- Job: carries one corner of a floor-standing welding machine and takes one floor anchor.
- Rail above: hollow section, 50 mm wide, 100 mm high, 4 mm wall. Datum is the rail's inner side face; the rail covers 0 to 50 mm from it. The foot may not stand out on the inner side or past the rail's end.
- Anchor: M16, with a 30 mm washer, tightened from above by a socket about 34 mm across, outside the rail.
- Load: 3 kN down through the rail. Allow 1 kN of upward pull at the anchor for a knock from a crane load.
- Environment: workshop floor, dust, boots and trolley wheels.
- Quantity: 160 a year.

The foot has to spread the rail's load and bring an anchor out to where a socket reaches it. A flat plate does both, so it is laser-cut from 6 mm S235 and welded under the rail.

It is 105 mm wide: 50 mm under the rail and 55 mm outside. The 18 mm hole lies 85 mm from the inner edge, which is 35 mm from the rail's side. A 34 mm socket then clears the rail by 18 mm, and the washer stays 5 mm inside the plate's edge.

A 1 kN pull at 35 mm bends the 95 mm long plate with 35 N m. Over a section modulus of 95 × 6² / 6 = 570 mm³ that is 61 MPa, well within S235. The outer corners have 8 mm radii for the sake of boots and wheels.

The model, in build123d:

```python
"""Foot."""

from build123d import *

FOOT_W, FOOT_L, FOOT_T, FOOT_R = 105, 95, 6, 8
ANCHOR_D, ANCHOR_X = 18, 85  # for M16 anchors


def rounded_outline(corners):
    """A polygon; a third number rounds that corner."""
    with BuildSketch() as outline:
        with BuildLine():
            Polyline([corner[:2] for corner in corners], close=True)
        make_face()
        for x, y, *radius in corners:
            if radius:
                fillet(outline.vertices().sort_by_distance((x, y, 0))[0], radius[0])
    return outline.sketch


with BuildPart() as foot:
    extrude(rounded_outline([(0, -FOOT_L / 2, 2), (FOOT_W, -FOOT_L / 2, FOOT_R), (FOOT_W, FOOT_L / 2, FOOT_R), (0, FOOT_L / 2, 2)]), FOOT_T, dir=(0, 0, 1))
    with Locations((ANCHOR_X, 0, FOOT_T)):
        Hole(ANCHOR_D / 2)

result = foot.part
```
